At each side of an ice resurfacer's front, this part braces the end of a 120 mm high steel bumper against a 60 mm square strut; their facing surfaces are parallel and 379 mm apart. On the left a guide roller outside the bumper leans on the rink's boards and pushes inward with 1 kN, 110 mm below this part's axis and 55 mm behind it, while on the right the part only stiffens the bumper's end. Spray and snow reach it all winter, and 80 are needed a year.

The push does not run along the brace. It arrives 110 mm low and 55 mm back, so the part must resist bending in two directions, and a flat bar would be weak in one of them. A square tube is equally stiff in both.

I take 40 x 40 x 3 in S355, with 4.66 cm³ each way, its rounded corners allowed for. If it took both moments alone, 110 N m would make 24 MPa and 55 N m another 12; the direct push adds 2. The total is about 38 MPa, which leaves a wide margin for knocks against the boards. At 379 mm long the tube is far too stocky to buckle.

The ends are sawn square, because both faces are parallel, and are welded all round, which also shuts out water. At 40 mm the tube just covers the flat of the 60 mm strut, whose corners are rounded by 10. Above and below, a 3 mm fillet weld runs onto that round, which falls away by only 0.5 mm there. It has no hand and fits either side.

The model, in FreeCAD:

```python
"""Bumper stay. It takes the guide roller's push to the strut."""

import FreeCAD as App
import Part
from FreeCAD import Vector


RAIL_Y = 380
BOX = 60  # side of the square strut
BUMPER_LINE = [(2530, 795), (2660, 795), (2760, 720), (2800, 430)]
BUMPER_T = 6
w = 40
h = 40
wall = 3
length = BUMPER_LINE[0][1] - BUMPER_T - RAIL_Y - BOX / 2


def rounded_bar(width, height, radius):
    bar = Part.makeBox(width, height, length, Vector(-width / 2, -height / 2, 0))
    corners = [e for e in bar.Edges if e.BoundBox.ZLength > length / 2]
    return bar.makeFillet(radius, corners)


outer = rounded_bar(w, h, 2 * wall)
inner = rounded_bar(w - 2 * wall, h - 2 * wall, wall)

result = outer.cut(inner)
Part.show(result)
```
